- The half of a mower's front wheel that carries its bearings. Distances are from the wheel's middle plane, positive toward this half.
- Axle: 8 mm rod, straight from +23 to −16; a push-on fastener sits at −11.3, a washer at +22.7.
- Two sealed bearings, 8 × 22 × 7 mm.
- A closed half shell joins it for good at the middle plane. That shell is 80 mm across there, falls in a curve to 60 mm at its flat face 22.5 mm out, and has a recess 76.95 mm across and 2.7 mm deep.
- Up to 100 N at the tread, 85 rpm, sideways scrubbing when the mower turns.
- Soil, stones, water.
- 40,000 a year.

Stones and scrubbing ask for a tough skin, and the permanent joint for a plastic that welds, so both point to PA6. Water speaks against it, because it swells and lets go of the bearings; this half is therefore of acetal, which is tough and welds too. Acetal welds only to acetal, so the designer of the other half is asked to change that from PA6 to acetal as well. The outside repeats the curve of the other half, with a 3 mm wall.

The hub is 27 mm across and runs from near the outer face through the middle plane to −11 mm. It reaches into the other half because the axle does, and that puts the bearings' middles 26.5 mm apart. Kept inside this half, they would stand at most 15.5 mm apart and steady the wheel less.

Moulded seats need draft and cannot hold a bearing's fit. Each seat is therefore a little wide and has eight small ribs that stand in to 21.6 mm and crush as the bearing is pressed in. Ribs that stood in to only 21.92 mm would not keep their grip: they would squeeze the bearing by 0.08 mm, and PA6 grows by about 0.7% with the moisture of ordinary air, which widens a 22 mm seat by 0.15 mm. Soaked PA6 grows by about 2.5%, or 0.55 mm, which is more than deeper ribs can surely make up for. Acetal grows by less than 0.5%, or 0.11 mm, even when soaked. Of the ribs' squeeze of 0.4 mm, about 0.3 mm then remains. The grip must still be tried on a wheel that has lain in water. Six ribs of 1.8 mm tie the hub to the shell. A tongue 2.5 mm long at the seam enters the other half's recess and centres it for welding. Flat against flat, the seam would give an ultrasonic weld nothing to start its melt. Its face therefore has a pointed ridge all round, 78.5 mm across, 0.6 mm wide at its foot and 0.5 mm high, which melts against the other half's flat seam, outside the recess.

The part in CadQuery (millimetres):

```python
"""Caster wheel."""

from math import atan2, cos, hypot, radians, sin, tan
import cadquery as cq

WALL, DRAFT, FINE_DRAFT = 3, 1, 0.6
CASTER_R = 40
CASTER_WIDTH = 45
CASTER_FACE_R = 30
CASTER_HUB_END = 11
CASTER_BEARING = (8, 22, 7)


def slope(angle):
    return tan(radians(angle))


def grown(corners, by):
    """A counter-clockwise polygon with each side moved outward."""
    out = []
    for a, b, c in zip([corners[-1], *corners], corners, [*corners[1:], corners[0]]):
        n, m = (cq.Vector(q[1] - p[1], p[0] - q[0], 0).normalized() for p, q in ((a, b), (b, c)))
        shift = (n + m) * (by / (1 + n.dot(m)))
        out.append((b[0] + shift.x, b[1] + shift.y))
    return out


def rounded(corners, r):
    """A flat polygon, its corners rounded by r."""
    return cq.Sketch().polygon([*corners, corners[0]]).vertices().fillet(r).reset()


def turned(corners):
    """A profile of (r, z) corners, revolved about z."""
    return cq.Workplane("XZ").polyline(corners).close().revolve(360, (0, 0), (0, 1))


def caster_bowl(t=0):
    """Half of the barrel, from the seam to its flat face."""
    half = CASTER_WIDTH / 2
    start, end = (CASTER_R - t, 0), (CASTER_FACE_R - t * 0.45, half - t)
    # the arc leaves the seam at 92 degrees
    dx, dy = end[0] - start[0], end[1] - start[1]
    chord, lean = atan2(dy, dx), radians(92)
    reach = hypot(dx, dy) / 2 / cos((chord - lean) / 2)
    middle = (start[0] + reach * cos((chord + lean) / 2), start[1] + reach * sin((chord + lean) / 2))
    return (
        cq.Workplane("XZ")
        .moveTo(*start)
        .threePointArc(middle, end)
        .lineTo(0, half - t)
        .lineTo(0, 0)
        .close()
        .revolve(360, (0, 0), (0, 1))
    )


def caster_rim_line():
    half = CASTER_WIDTH / 2
    return turned([(CASTER_FACE_R - 2.4, half), (CASTER_FACE_R - 2.2, half - 0.6), (CASTER_FACE_R - 1.2, half - 0.6), (CASTER_FACE_R - 1, half)])


def caster_bearings():
    """Where each begins along the hub."""
    return CASTER_WIDTH / 2 - CASTER_BEARING[2], -CASTER_HUB_END


def caster_spoke():
    """A rib from the hub to the barrel, along x."""
    half, seat = CASTER_WIDTH / 2, CASTER_BEARING[1]
    length, high = CASTER_R - seat / 2, half - 1
    more = 2 * high * slope(FINE_DRAFT)
    return (
        cq.Workplane("XY", origin=((CASTER_R + seat / 2) / 2, 0, 1))
        .rect(length, 1.8)
        .workplane(offset=high)
        .rect(length + more, 1.8 + more)
        .loft(ruled=True)
        .intersect(caster_bowl(WALL / 2))
    )


def caster_bore():
    """Both bearing seats, with draft, and the bore between them."""
    half, (_, seat, width) = CASTER_WIDTH / 2, CASTER_BEARING
    outer, inner = caster_bearings()
    middle = (outer + inner + width) / 2
    floor_r = seat / 2 + 0.15
    mouth_r = floor_r + width * slope(DRAFT)
    bore_r = seat / 2 - 1
    end_r = bore_r + (outer - middle) * slope(DRAFT)
    return turned([
        (0, inner), (mouth_r, inner), (floor_r, inner + width), (end_r, inner + width),
        (bore_r, middle),
        (end_r, outer), (floor_r, outer), (mouth_r, half), (0, half),
    ])


def caster_pocket():
    """A shallow recess in the face, along x."""
    depth, r, corners = 1.2, 1.5, [(16, -3.5), (25.5, -5.5), (25.5, 5.5), (16, 3.5)]
    more = depth * slope(10)
    return (
        cq.Workplane("XY", origin=(0, 0, CASTER_WIDTH / 2 - depth))
        .placeSketch(
            rounded(corners, r),
            rounded(grown(corners, more), r + more).moved(cq.Location(cq.Vector(0, 0, depth))),
        )
        .loft(ruled=True)
    )


def make_caster_wheel():
    """The half that carries the hub; z points from the seam to its face."""
    half, (_, seat, width) = CASTER_WIDTH / 2, CASTER_BEARING
    outer, inner = caster_bearings()
    part = caster_bowl().cut(caster_bowl(WALL))
    part = part.union(turned([(CASTER_R - WALL, 0), (CASTER_R - WALL + 0.05, -2.5), (CASTER_R - 1.6, -2.5), (CASTER_R - 1.55, 0)]))  # tongue
    part = part.union(turned([(CASTER_R - 1.05, 0), (CASTER_R - 0.75, -0.5), (CASTER_R - 0.45, 0)]))  # ridge that starts the weld, and melts away in it

    hub_r = (seat + 5) / 2
    part = part.union(turned([(0, inner), (hub_r, inner), (hub_r + (half - 1 - inner) * slope(FINE_DRAFT), half - 1), (0, half - 1)]))
    spoke = caster_spoke()
    for k in range(6):
        part = part.union(spoke.rotate((0, 0, 0), (0, 0, 1), 60 * k))

    # each seat has draft, and grips its bearing by eight crush ribs
    part = part.cut(caster_bore())
    for low in (outer, inner + 1):
        # they stand in to 21.6, to hold when the acetal is soaked
        ribs = (
            cq.Workplane("XY", origin=(0, 0, low))
            .polarArray(seat / 2 + 0.5, 0, 360, 8)
            .circle(0.7)
            .extrude(width - 1)
        )
        part = part.union(ribs)

    part = part.cut(caster_rim_line())
    pocket = caster_pocket()
    for k in range(3):
        part = part.cut(pocket.rotate((0, 0, 0), (0, 0, 1), 30 + 120 * k))
    return part


result = make_caster_wheel()
```
